A ribbed belt drives the lower wheel of a wood band saw through a pulley on the wheel's spindle. Distances run forward from the front bearing's inner ring.

1. The motor turns at 1,420 rpm with a 76 mm pulley; the spindle should turn at about 675 rpm.
2. The belt has eight PJ ribs and is centred at 13 mm.
3. The spindle is 30 mm, with a round-ended 8 x 7 mm key from 6 mm on, standing 3 mm proud.
4. The pulley passes the spindle nut's clamping force from the wheel's hub, at 44 mm, to the inner ring, 44.6 mm in diameter.
5. The bearing case, 72 mm inside and 88 mm outside, reaches to 6 mm. A circlip in it leaves 59 mm free up to 2.6 mm. Studs 79 mm from the axis end at -1 mm.
6. Torque is 21 N m, and 46 N m at starting.
7. Yearly need: 3,000.

The speeds give the diameter: 76 x 1,420 / 675 = 160 mm. A disc that large is mostly air between rim and hub, so it is sand-cast in iron with a 7 mm web and six holes, and then turned on rim and hub. Bore and grooves are cut in one chucking, so that the belt runs true.

The pulley is also the spacer between wheel and bearing, hence a hub 44 mm long. Its rear end is a 42 mm nose, which passes the circlip and touches the inner ring alone.

The belt line lies so close to the bearing that the case reaches into the pulley. The rim is 144 mm inside and clears the 88 mm case all round; the web stays 3.5 mm in front of it.

The keyway runs through the hub. At starting the key presses with 46 / 0.015 = 3,070 N on 34 x 3 mm of straight flank, or 30 MPa.

The part in CadQuery (millimetres):

```python
"""Driven pulley. The nose of its hub reaches into the bearing case, to the inner ring.

z runs forward from the middle of the belt, 13 mm in front of the inner ring.
BELT_Y, BLADE_Y, BEARING_YS and SEAT_END count from a point 70 mm behind the ring's front face.
"""

from math import radians, tan
import cadquery as cq

DRAFT, STOCK = 2, 2  # degrees from the parting, and machining allowance
BLADE_Y = 128
HUB_REAR = -14
BEARING_YS = (-10, 51)
BEARING_WS = (15, 19)
SEAT_END = BEARING_YS[1] + BEARING_WS[1]
SPINDLE_D = 30
KEY_W = 8
KEYWAY = 3.3
BELT_Y = 83
RIBS = 8
RIB_PITCH = 2.34
RIB_H = 2
RIB_WIDTHS = (2, 0.54)
DRIVEN_R = 80
PULLEY_HALF = 10
DRIVEN_HUB = 25
PULLEY_NOSE = 21
PULLEY_STOCK = 2.5
DRIVEN_REAR = SEAT_END - BELT_Y
DRIVEN_FRONT = BLADE_Y + HUB_REAR - BELT_Y


def turned(profile):
    """Revolves a profile of (r, z) about z; a third number rounds that corner."""
    points = [p[:2] for p in profile]
    sketch = cq.Sketch().polygon([*points, points[0]])
    for p in profile:
        if len(p) > 2:
            corner = cq.selectors.NearestToPointSelector((p[0], p[1], 0))
            sketch = sketch.vertices(corner).fillet(p[2]).reset()
    return cq.Workplane("XZ").placeSketch(sketch).revolve(360, (0, 0, 0), (0, 1, 0))


def lean(height, draft=DRAFT):
    return abs(height) * tan(radians(draft))


def cast_holes(r, d, first, count, half):
    """A ring of holes in a web; they widen from the parting on z = 0."""
    wide = d / 2 + lean(half)
    hole = turned([(0, -half), (wide, -half), (d / 2, 0), (wide, half), (0, half)]).val()
    return cq.Workplane("XY").polarArray(r, first, 360, count).eachpoint(lambda loc: hole.moved(loc))


def hub_bore(d, z0, z1):
    """A bore with its two lead-ins, as (r, z)."""
    return [(d / 2 + 0.5, z0), (d / 2, z0 + 0.5), (d / 2, z1 - 0.5), (d / 2 + 0.5, z1)]


def bored(profile):
    return turned([(0, profile[0][1]), *profile, (0, profile[-1][1])])


def keyway(d, z0, z1):
    return cq.Workplane("XY", origin=(0, 0, z0)).box(d / 2 + KEYWAY, KEY_W, z1 - z0, centered=(False, True, False))


def ribs(r):
    """The flanks of the PJ ribs at a pulley of radius r, as (r, z) along the axis."""
    points, (top, root) = [], (width / 2 for width in RIB_WIDTHS)
    for k in range(RIBS):
        z = (k - (RIBS - 1) / 2) * RIB_PITCH
        points += [(r, z - top), (r - RIB_H, z - root), (r - RIB_H, z + root), (r, z + top)]
    return points


def pulley_casting():
    """Parted in the middle of the web."""
    rim, inner, half, core, hub = DRIVEN_R + PULLEY_STOCK, DRIVEN_R - 8, PULLEY_HALF + STOCK, SPINDLE_D / 2 - 3, DRIVEN_HUB + 1.5
    rear, front = DRIVEN_REAR - STOCK, DRIVEN_FRONT + STOCK
    casting = turned([(core, 0), (core + lean(rear), rear), (hub, rear), (hub + 0.5, -3.5, 3), (inner - 0.4, -3.5, 3), (inner, -half), (rim, -half), (rim + lean(half), 0),
                      (rim, half), (inner, half), (inner - 0.4, 3.5, 3), (hub + 1, 3.5, 3), (hub, front), (core + lean(front), front)])
    return casting.cut(cast_holes(48, 26, 30, 6, 4))


half, nose = PULLEY_HALF, PULLEY_NOSE
machined = turned([(0, DRIVEN_REAR), (nose, DRIVEN_REAR), (nose, -half, 0.5), (DRIVEN_R - 0.5, -half), (DRIVEN_R, 0.5 - half), *ribs(DRIVEN_R), (DRIVEN_R, half - 0.5), (DRIVEN_R - 0.5, half),
                   (DRIVEN_HUB, half, 1.2), (DRIVEN_HUB, DRIVEN_FRONT - 0.5), (DRIVEN_HUB - 0.5, DRIVEN_FRONT), (0, DRIVEN_FRONT)])

result = (  # keyed hub 30
    pulley_casting()
    .intersect(machined)
    .cut(bored(hub_bore(SPINDLE_D, DRIVEN_REAR, DRIVEN_FRONT)))
    .cut(keyway(SPINDLE_D, DRIVEN_REAR, DRIVEN_FRONT))
)
```
